This is one of the two walls of a grapple's body, 300 a year. Measure from the midpoint between two jaw pivots, which lie 315 mm to each side. There the wall's outer face is 125 mm from the body's centre plane, and a turned boss with a 74 mm spigot is welded through it at each pivot. The wall stands on a belly plate whose upper face is 23 mm below the pivots in the middle, falls to 56.5 mm below at 190 mm out, then rises at 2.5 degrees. It ends under a top plate, 316 x 244 mm, whose underside is at 211 mm.

The jaws pull the pivots apart with up to 230 kN per wall. A valve and hose nuts inside must be reached from the side, behind a cover held by M8 screws. For service, a 55 mm pin passes sideways 57 mm outboard of a pivot and 53 mm above it. Outdoors, in mud.

The wall is a tie between two pivots with a hole in the middle for hands, so I start with what is left under that hole. From the belly's ridge to the window's foot, 35 mm above the pivots, there are 58 mm. At 12 mm thick, 230 kN gives 330 MPa. That is close to the yield of S355, so I count on the belly plate, welded along the foot, to take part of it, and the wall is to be tested at that load.

Standing upright, the wall would come out past the edge of the 244 mm top plate. I crease it 70 mm above the pivots and lean it in 13 degrees, which brings its outer face to 94 mm from the centre and leaves a ledge for the outer weld. The crease has a 40 mm inner radius, easy on a press brake.

Above each pivot the nose falls back at 47 degrees, and the service pin passes it with about 3 mm to spare. The outline, window and boss holes are laser-cut. The boss holes are 74.2 mm, and four M8 holes for the cover are tapped in a jig.

The part in CadQuery (millimetres):

```python
"""Side plate. The origin is midway between the pivots, on the wall's outer face, 125 mm from the body's centre plane;
x runs along the wall, y up and z inward."""

import cadquery as cq
from math import cos, radians, tan

WELD_PLAY = 0.2
PIVOT_X = 315
SIDE_T, SIDE_BEND_R, SIDE_LEAN, CREASE_Z = 12, 40, 13, 70
SIDE_WAIST_X, SIDE_TOP_X, SIDE_NOSE = 322, 155, 52
NOSE_BROW, NOSE_SLOPE = 14, 47  # where the nose falls back to let the service pin pass, and at what angle
WINDOW_X, WINDOW_TOP_X, WINDOW_Z, WINDOW_LEG, WINDOW_R, WINDOW_ARCH = 160, 80, 35, 77, 22, 90  # service window
TOP_Z = 211
BELLY_T = 8
BELLY_R = 30
BELLY_APEX, BELLY_KINK, BELLY_FALL, BELLY_RISE = -23, 190, 10, 2.5
BOSS_SPIGOT = 74
COVER_SCREW = 8
COVER_LOW = (183, 5)
COVER_HIGH = (64, 93)


def outline(corners):
    """A plate through corners (x, y), or (x, y, radius) where they are rounded."""
    plate = cq.Workplane("XY").polyline([c[:2] for c in corners]).close().extrude(SIDE_T)
    for x, y, *r in corners:
        if r:
            plate = plate.edges(cq.selectors.NearestToPointSelector((x, y, SIDE_T / 2))).fillet(r[0])
    return plate


def both_sides(half):
    """Corners of a right half, from the bottom up, with their mirror images."""
    return half + [(-c[0], *c[1:]) for c in half[::-1] if c[0]]


def holes(x, y, diameter):
    """Tools for a pair of holes through a plate, at x and -x."""
    return cq.Workplane("XY").pushPoints([(-x, y), (x, y)]).circle(diameter / 2).extrude(SIDE_T)


LEG = (cq.Location((0, CREASE_Z, SIDE_T + SIDE_BEND_R), (1, 0, 0), SIDE_LEAN)
       * cq.Location((0, 0, -SIDE_T - SIDE_BEND_R)))
LEG_L = (TOP_Z - LEG.toTuple()[0][1]) / cos(radians(SIDE_LEAN))


def belly_z(x):
    """Height of the belly plate's upper face."""
    return BELLY_APEX - min(x, BELLY_KINK) * tan(radians(BELLY_FALL)) + max(x - BELLY_KINK, 0) * tan(radians(BELLY_RISE))


def nose(back_to):
    """Corners of the nose round a pivot, from the belly up, as far back as that x."""
    return [(SIDE_NOSE, belly_z(PIVOT_X + SIDE_NOSE), 50), (SIDE_NOSE, NOSE_BROW, 30),
            (back_to, NOSE_BROW + (SIDE_NOSE - back_to) * tan(radians(NOSE_SLOPE)), 8)]


def side_foot():
    """The side plate's upright part, with the pivot holes and the foot of the window."""
    return (
        outline(both_sides([(0, BELLY_APEX, BELLY_R + BELLY_T), (BELLY_KINK, belly_z(BELLY_KINK), BELLY_R),
                            *[(PIVOT_X + x, z, r) for x, z, r in nose(SIDE_WAIST_X - PIVOT_X)], (SIDE_WAIST_X, CREASE_Z)]))
        .cut(outline(both_sides([(WINDOW_X, WINDOW_Z, WINDOW_R), (WINDOW_X, CREASE_Z)])))
        .cut(holes(PIVOT_X, 0, BOSS_SPIGOT + WELD_PLAY))
        .cut(holes(*COVER_LOW, COVER_SCREW))
    )


def side_bend():
    """The bends at the crease, one on each side of the window."""
    middle = (WINDOW_X + SIDE_WAIST_X) / 2
    return (
        cq.Workplane("XZ", origin=(0, CREASE_Z, 0))
        .pushPoints([(-middle, SIDE_T / 2), (middle, SIDE_T / 2)])
        .rect(SIDE_WAIST_X - WINDOW_X, SIDE_T)
        .revolve(SIDE_LEAN, (0, SIDE_T + SIDE_BEND_R), (1, SIDE_T + SIDE_BEND_R))
    )


def side_leg():
    """The side plate's leaning part, from the crease up."""
    flat = (
        outline(both_sides([(SIDE_WAIST_X, 0), (SIDE_TOP_X, LEG_L)]))
        .cut(outline(both_sides([(WINDOW_X, 0), (WINDOW_X, 13, WINDOW_R), (WINDOW_TOP_X, WINDOW_LEG, WINDOW_ARCH)])))
        .cut(holes(*COVER_HIGH, COVER_SCREW))
    )
    return cq.Workplane(obj=flat.val().moved(LEG))


result = side_foot().union(side_bend()).union(side_leg())
```
